Two flat plates, one on each side, join a drone's arm to its fold. Please design that plate; we need 6,000 a year.

Datum is the pivot, x out along the arm, y up. Pins with 4.47 mm spigots, 1.65 mm engaged of which the last 0.3 mm is chamfered, sit at (0, 0) and (0, 10.5). Four M3 clamp bolts pass at x = 11.5 and 29.5, y = ±13; the clamps are 32 mm high. With the arm up, a 3.94 mm latch bar lies 11.5 mm behind the pivot, on a line 3 degrees above -x. It must hold the arm from dropping, take no lift, and release when drawn 6 mm straight back. As the arm folds up to 93 degrees down, the bar slides on the plate's edge.

A 41 N test pull acts up at x = 326 mm and loads each pin hole with 640 N. Folded, the plate may reach 17 mm from the pivot towards the hub. Outdoors, dry.

Laser-cut 2 mm 6061-T6 suits a flat plate at 6,000 a year: 640 N on the 1.35 mm of spigot short of its chamfer gives 640 / (4.5 x 1.35) = 105 MPa of bearing. Two features need better than a laser edge. The pin holes are reamed to 4.5 mm and the latch notch is milled, because play there grows 28 times by the motor: the 0.08 mm under the bar already lets the arm droop 2.3 mm.

The notch's lower flank holds the arm up. The upper one stands 0.33 mm off the bar, so lift goes to the pins alone. A 20 degree lead-in guides the bar home. The tail is an arc of 14.5 mm radius about the pivot, so the bar rides on it evenly for most of the fold, and a 6 mm pull clears it by 1 mm. The body is 32 mm high to back the clamps, and its lower edge comes to 16 mm from the pivot when folded. Bolt holes are 3.2 mm. A window, 11 x 20 mm, lies between the clamps.

The part in build123d (millimetres):

```python
"""Side plate. Swings with the arm. The latch bar drops into the notch of its round tail."""

import math
from build123d import *

M3_CLOSE = 3.2
INNER_R = 2.2  # inside corners of the window
RISE = 3
CLAMP_L = 32
BOLT_SPAN = 26
ROOT_CLAMPS = (11.5, 29.5)
SIDE_T, SIDE_END, TAIL_R = 2, 33, 14.5
SPIGOT_D = 4.5
STOP_Z = 10.5
LATCH_X = -11.5
NOTCH_END, NOTCH_FLANKS = LATCH_X + 0.3, (-2.05, 2.3)  # the lower flank holds the arm up; the upper stands clear, so the stop takes all thrust
NOTCH_LEAD, NOTCH_FLARE = 1.3, 20  # depth and angle of the lead-in
SIDES = (1, -1)


def polar(r, degrees):
    return r * math.cos(math.radians(degrees)), r * math.sin(math.radians(degrees))


ROOT_BOLTS = [(u, s * BOLT_SPAN / 2) for u in ROOT_CLAMPS for s in SIDES]
PIN_HOLES = [(0, 0), (0, STOP_Z)]


def notch_outline(stock=0):
    """Points round the latch notch: in along the lower flank, round the end, and out along the upper one."""
    low, high, run = NOTCH_FLANKS[0] + stock, NOTCH_FLANKS[1] - stock, 3
    throat, flare = NOTCH_LEAD - TAIL_R, run * math.tan(math.radians(NOTCH_FLARE))
    points = [(throat - run, low - flare), (throat, low), (NOTCH_END, low), (NOTCH_END + (high - low) / 2, (low + high) / 2),
              (NOTCH_END, high), (throat, high), (throat - run, high + flare)]
    return [Vector(p).rotate(Axis.Z, -RISE) for p in points]


notch_stock = 0

half = CLAMP_L / 2
lean = math.degrees(math.acos(TAIL_R / math.hypot(7, half)) + math.atan2(half, 7))
tail, notch = polar(TAIL_R, lean), notch_outline(notch_stock)
with BuildPart() as plate:
    with BuildSketch() as sketch:
        with BuildLine():
            ThreePointArc(tail, (-TAIL_R, 0), (tail[0], -tail[1]))
            Polyline((tail[0], -tail[1]), (7, -half), (SIDE_END, -half), (SIDE_END, half), (7, half), tail)
        make_face()
        fillet(sketch.vertices().group_by(Axis.X)[-1], 2)
        with BuildLine():
            Polyline(*notch[4:], *notch[:3])
            ThreePointArc(*notch[2:5])
        make_face(mode=Mode.SUBTRACT)
        with Locations((sum(ROOT_CLAMPS) / 2, 0)):
            RectangleRounded(11, 20, INNER_R, mode=Mode.SUBTRACT)
    extrude(amount=SIDE_T / 2, both=True)
    with Locations(*PIN_HOLES):
        Hole(SPIGOT_D / 2)
    with Locations(*ROOT_BOLTS):
        Hole(M3_CLOSE / 2)

result = plate.part
```
